- White inset door for a sideboard's left cupboard, opening to 95 degrees. 3,000 a year, plus mirrored ones.
- Datum: middle of the door's back face; x toward the hinges, y up.
- Cabinet wall at x = 194, next drawer front at x = -194, floor and top at y = ±279.
- Two bought hinges at y = ±186. Cups 35 mm across, 11.5 mm deep, centred at x = 167.5; 3.5 x 13 screws at x = 161.5, 24 mm above and below each cup's centre, through a 1.2 mm flange.
- The door turns about an axis 11.8 mm from the cabinet wall and 8.6 mm in front of its back face.
- Bumpers, 8 mm across, meet the back at x = -185.5, y = ±250; they will be set to suit the thickness.
- A 28 mm knob near the upper free corner, held by an M4 x 30 screw from behind.
- Wiped with damp cloths.

I leave 3 mm all round, which makes the door 382 x 552 mm. The gap has to let the hinge edge swing past the wall. With the front edges eased to 1.5 mm, the corner turns on a radius of 10.9 mm and the wall is 11.8 mm away, so it clears by 0.9 mm. The easing also helps paint hold on the edge.

MDF suits a painted door: no grain to show through, and clean bores. At 16 mm thick, the 12.5 mm cup bores leave 3.5 mm of front. They are cut 35.3 mm wide so that a 35 mm cup still goes in after lacquering.

The hinge screws get 2.5 mm pilots. The knob's 4.5 mm hole is 42 mm from the upper and free edges, as far from the hinges as the corner sensibly allows, so a light pull opens the door. The panel is sawn, routed, sanded and sprayed white.

The part in OpenSCAD (millimetres):

```openscad
// Left door.

$fn = 96;

WIDTH = 1295;
HEIGHT = 787;
CLEAR = 185; // floor to underside
SLAB_T = 22;
PROUD = 1;
SIDE_T = 18;
OPEN_W = WIDTH - 2 * (PROUD + SIDE_T);
OPEN_H = HEIGHT - CLEAR - 2 * SLAB_T;
BOTH = [-1, 1];
FRONT_T = 16;
GAP = 3;
EASE = 1.5;
FRONT_W = 481;
DOOR_W = (OPEN_W - FRONT_W) / 2 - 2 * GAP;
DOOR_H = OPEN_H - 2 * GAP;
KNOB_INSET = 42;
DOOR_KNOB = [KNOB_INSET - DOOR_W / 2, DOOR_H / 2 - KNOB_INSET];
CUP_D = 35; // concealed hinge
CUP_BORE = [CUP_D + 0.3, 12.5]; // diameter, depth
HINGE_PILOT = [2.5, 12.5];
KNOB_HOLE = 4.5; // M4
HINGE_RISE = 186;
CUP_IN = 26.5; // from the side's inner face
CUP_SCREW_IN = 32.5;
CUP_SCREW_GAP = 48;
CUPS = [for (s = BOTH) [DOOR_W / 2 + GAP - CUP_IN, s * HINGE_RISE]];
CUP_SCREWS = [
    for (cup = CUPS, s = BOTH)
        [DOOR_W / 2 + GAP - CUP_SCREW_IN, cup.y + s * CUP_SCREW_GAP / 2]
];
eps = 0.01;

// Cross-section of the panel, its two lower corners eased
module eased_profile(w) {
    hull() {
        translate([-w / 2, EASE - FRONT_T])
            square([w, FRONT_T - EASE]);
        for (s = BOTH)
            translate([s * (w / 2 - EASE), EASE - FRONT_T])
                circle(r = EASE);
    }
}

// Panel with its top at z = 0 and the eased edges mitred at the corners
module panel() {
    intersection() {
        rotate([90, 0, 0])
            linear_extrude(DOOR_H + 2 * eps, center = true)
                eased_profile(DOOR_W);
        rotate([90, 0, 90])
            linear_extrude(DOOR_W + 2 * eps, center = true)
                eased_profile(DOOR_H);
    }
}

// Holes drilled down from z = 0
module holes(points, d, depth) {
    for (p = points)
        translate([p.x, p.y, -depth])
            cylinder(d = d, h = depth + eps);
}

difference() {
    panel();
    holes([DOOR_KNOB], KNOB_HOLE, FRONT_T + eps);
    holes(CUPS, CUP_BORE[0], CUP_BORE[1]);
    holes(CUP_SCREWS, HINGE_PILOT[0], HINGE_PILOT[1]);
}
```
